This is the right-hand end of a gear machine's enclosure. It keeps cutting oil in and frames a pair of service doors. Heights are from the floor, depths from the machine axis, rear positive.

- Front and rear sheets: inner faces at -928 and +1268. Roof underside at 2198, running into the front with a 98 inside radius.
- Oil tray below: top at 611 from -500 to 700, rising straight to 723 at both sheets. Those sheets have 1.9 thick feet on the tray, to -810 in front and from 1220 behind.
- Three M6 screws come up through the tray, 24 inside the wall's outer face, at -450, 100 and 580.
- Doors, flush: 1496 x 1155.5 together, centred at depth 175, height 1405. They need 4 mm gaps.

Two lifting eyes hang about 1.6 kN each on its top edge. We build 30 a year.

A wall that only holds back oil and frames two doors can be a single skin: 1.9 mm DC01, laser cut, folded, then welded to its neighbours and powder-coated. Laid flat it measures 2196 x 1626 mm, more than a common sheet of 1500 x 3000 mm gives. So it is cut as two halves that meet at depth 175, 1103 and 1093 mm wide, and these are butt welded above and below the door opening. The model still has the wall in one piece, without this joint.

The outline follows the front, rear and roof sheets from inside, so their edges cover its own and the welds lie in the corners. Along the bottom it follows the tray's level middle and two slopes, with a 1.9 mm step where it crosses the feet of the front and rear sheets.

Each of the three bottom edges has a flange 42 mm deep, folded inward. It stiffens the foot and gives the sealant a broad bed. The middle one has holes for three pressed-in M6 nuts, so the wall is screwed from below without anyone holding a nut.

Each flange needs a relief slot at either end, or the fold would tear the sheet beside it. Left open, the slots would leak through six openings, 1.9 mm wide and 4.3 mm high, right on the tray, so they are welded shut and ground flush after folding. Two more openings remain, 2 mm wide and 1.9 mm high, beside the feet of the front and rear sheets, as the wall's steps stand 2 mm clear of them. These two must be welded shut and ground flush once the wall is welded to those sheets, before it is coated.

The door opening is 1504 x 1164 mm. A band 211 mm high remains above it, and at least 167 mm below. The upper band carries the eyes' pull easily, as even over 500 mm of edge 1.6 kN is only 1.7 MPa.

The part in build123d (millimetres):

```python
"""End wall, drawn flat: x is the depth, y the height, and z = 0 the outer face, with z pointing out of the enclosure.

Points called (y, z) are in the machine's frame, where y is the depth and z the height.
"""

import math
from build123d import *

CUT = Mode.SUBTRACT
LOW = (Align.CENTER, Align.CENTER, Align.MIN)
FLIP = Rot(180, 0, 0)
UP = (0, 0, 1)
RIGHT = (1, 0, 0)


class Screws:
    """A place is the seat of a head, its z toward the head; the thread begins grip below it."""

    def __init__(self, d, length, grip, places):
        self.d, self.length, self.grip, self.places = d, length, grip, places


def facing(at, way, across=None):
    """A frame whose z looks along way; on an upright face its y points up."""
    across = across or (RIGHT if abs(way[2]) > 0.9 else (-way[1], way[0], 0))
    return Plane(at, across, way).location


def moved(frame, screws):
    return Screws(screws.d, screws.length, screws.grip, [frame * place for place in screws.places])


SHEET = 1.9
PLATE = 6.35
CLINCH = (11, 4, 8.7, 0.9)
BED_TOP = 608
HOOD_X = (-1450, 1550)
HOOD_Y = (-930, 1270)
HOOD_EDGE = 720
HOOD_TOP = 2200
HOOD_ROLL = 100
SKIN_FEET = (-810, 1220)
WALL_FOOT = 42
TRAY = 3.04
TRAY_FLAT = (-500, 700)
CEILING, FRONT_INSIDE, BACK_INSIDE = HOOD_TOP - SHEET, HOOD_Y[0] + SHEET, HOOD_Y[1] - SHEET


def tray_slope(y):
    side = y > TRAY_FLAT[1]
    return 0 if TRAY_FLAT[0] <= y <= TRAY_FLAT[1] else (HOOD_EDGE - BED_TOP) / (HOOD_Y[side] - TRAY_FLAT[side])


def tray_point(y, lift=0):
    """(y, z) so far above the trays' underside."""
    return y, BED_TOP + tray_slope(y) * (y - TRAY_FLAT[y > 0]) + lift * math.hypot(1, tray_slope(y))


def on_tray(x, y):
    return Pos(x, *tray_point(y)) * Rot(math.degrees(math.atan(tray_slope(y))), 0, 0)


END_WALL = facing((HOOD_X[1], 0, 0), RIGHT)
WALL_SCREWS = [Screws(6, 12, TRAY + SHEET, [on_tray(x, y) * FLIP for y in (-450, 100, 580)]) for x in (HOOD_X[0] + 24, HOOD_X[1] - 24)]
END_DOORS = facing((HOOD_X[1], 175, 1405), RIGHT)
END_DOORS_SIZE = (1504, 1164)


def rod(d, z, mode=Mode.ADD, at=(Pos(),)):
    """A cylinder between two heights, at each of the places."""
    with Locations(*[place * Pos(0, 0, min(z)) for place in at]):
        Cylinder(d / 2, abs(z[1] - z[0]), align=LOW, mode=mode)


def outline(points, radii=()):
    """A face from its corners; radii are (corner, radius)."""
    area = sum(a[0] * b[1] - a[1] * b[0] for a, b in zip(points, [*points[1:], points[0]]))
    face = Face(Wire.make_polygon([Vector(*p) for p in (points if area > 0 else points[::-1])]))
    for corner, radius in radii:
        face = face.fillet_2d(radius, [face.vertices().sort_by_distance((*corner, 0))[0]])
    return face


def rounded(*points):
    """A face from corners (x, y) or (x, y, radius)."""
    return outline([p[:2] for p in points], [(p[:2], p[2]) for p in points if len(p) > 2])


def prism(sketch, z, mode=Mode.ADD, on=Plane.XY):
    """Extrudes a sketch between two heights over a plane."""
    extrude(on.offset(min(z)) * sketch, abs(z[1] - z[0]), dir=on.z_dir, mode=mode)


def plate_outline(size, radius):
    return rounded(*[(x * size[0] / 2, y * size[1] / 2, radius) for x, y in ((-1, -1), (1, -1), (1, 1), (-1, 1))])


def strip(*points, t=SHEET):
    """The section of a folded sheet whose metal lies left of the points; a third number is a bend's inside radius, else one thickness."""
    line = [Vector(*p[:2]) for p in points]
    left = [Vector(0, 0, 1).cross(b - a).normalized() for a, b in zip(line, line[1:])]
    other = [p + (m + n) * (t / (1 + m.dot(n))) for p, m, n in zip(line, [left[0], *left], [*left, left[-1]])]
    radii = []
    for k in range(1, len(line) - 1):
        r = points[k][2] if len(points[k]) > 2 else t
        outside, inside = (line[k], other[k]) if left[k - 1].cross(left[k]).Z > 0 else (other[k], line[k])
        radii += [((inside.X, inside.Y), r), ((outside.X, outside.Y), r + t)]
    return outline([(p.X, p.Y) for p in line + other[::-1]], radii)


def nuts_of(screws):
    return [place * Pos(0, 0, -screws.grip) * FLIP for place in screws.places]


def flanges(points, edges, depth, t=SHEET, r=SHEET, margin=12):
    """Folds those edges of a sheet toward -z; its corners run anticlockwise on z = 0."""
    for k in edges:
        a, b = (Vector(*points[n % len(points)][:2]) for n in (k, k + 1))
        across, length = Plane(a, Vector(UP).cross(b - a), b - a), (b - a).length
        prism(outline([(-1, 0), (-1, -t), (r + t + 0.5, -t), (r + t + 0.5, 0)]), (margin - t, length - margin + t) if t < PLATE else (-margin, length + margin), CUT, across)
        prism(strip((r + t + 1, 0), (0, 0, r), (0, -depth), t=t), (margin, length - margin), on=across)
        for end in (margin - t, length - margin) if t < PLATE else ():  # the relief slots are welded shut after folding, and ground flush
            prism(outline([(0, 0), (0, -t), (r + t + 0.5, -t), (r + t + 0.5, 0)]), (end, end + t), on=across)


def clinch_holes(screws, t=SHEET):
    rod(CLINCH[2], (-t, 0), CUT, nuts_of(screws))


def wall_corners():
    """The outline inside the skins and on the tray, as (y, z), anticlockwise from the front foot."""
    front, back = SKIN_FEET[0] + 2, SKIN_FEET[1] - 2
    valley = [(y - TRAY * math.tan(math.atan(tray_slope(edge)) / 2), BED_TOP + TRAY) for y, edge in zip(TRAY_FLAT, HOOD_Y)]
    return [(*tray_point(FRONT_INSIDE, TRAY + SHEET), SHEET), tray_point(front, TRAY + SHEET), tray_point(front, TRAY), *valley, tray_point(back, TRAY), tray_point(back, TRAY + SHEET),
            (*tray_point(BACK_INSIDE, TRAY + SHEET), SHEET), (BACK_INSIDE, CEILING, SHEET), (FRONT_INSIDE, CEILING, HOOD_ROLL - SHEET)]


with BuildPart() as wall:
    prism(rounded(*wall_corners()), (-SHEET, 0))
    flanges(wall_corners(), (2, 3, 4), WALL_FOOT)
    prism(plate_outline(END_DOORS_SIZE, 3), (-SHEET, 0), CUT, Plane(END_WALL.inverse() * END_DOORS))
    clinch_holes(moved(END_WALL.inverse(), WALL_SCREWS[1]))

result = wall.part
```
